A helical pinion on a 22 mm keyed shaft is drawn against the shaft's shoulder by one M8 screw in the shaft's end, and a washer must pass the screw's pull to the pinion. The pinion's end has a recess 32 mm across and 8 mm deep, and the shaft ends 5 mm below the recess's floor. The teeth thrust endways with up to 380 N, nothing may stand out of the recess because the pinion runs close over a steel bed, and 120 are needed a year.

Since the shaft ends below the recess's floor, the washer can bear on the pinion alone, and the screw's whole pull clamps it. A washer 30 mm across leaves 1 mm of play round it in the recess and rests on a ring 4 mm wide round the 22 mm bore.

A thickness of 6 mm keeps its face 2 mm below the pinion's end. The screw has a countersunk head, which sinks flush into the washer; a cap head would stand 8 mm high and stick out. The countersink is 4.5 mm deep, so 1.5 mm of the 9 mm hole stays straight below it.

The washer spans the open bore and is bent by the screw, so I use C45 instead of a soft stamped washer. It is turned from bar, with a 0.5 mm chamfer on the outer edge, and blackened.

CAD program (CadQuery, mm):

```python
"""X end washer."""

import cadquery as cq

CLEARANCE = {3: 3.4, 4: 4.5, 5: 5.5, 6: 6.6, 8: 9, 12: 13.5, 24: 26}
SUNK_HEAD = 2.24
LEAD_IN = 0.5

end_screw = 8
recess = 32
washer_t = 6

washer = (
    cq.Workplane("XY")
    .circle(recess / 2 - 1)
    .extrude(-washer_t)
    .faces(">Z")
    .edges()
    .chamfer(LEAD_IN)
    .faces(">Z")
    .workplane(origin=(0, 0, 0))
    .cskHole(CLEARANCE[end_screw], SUNK_HEAD * end_screw, 90)
)

result = washer
```
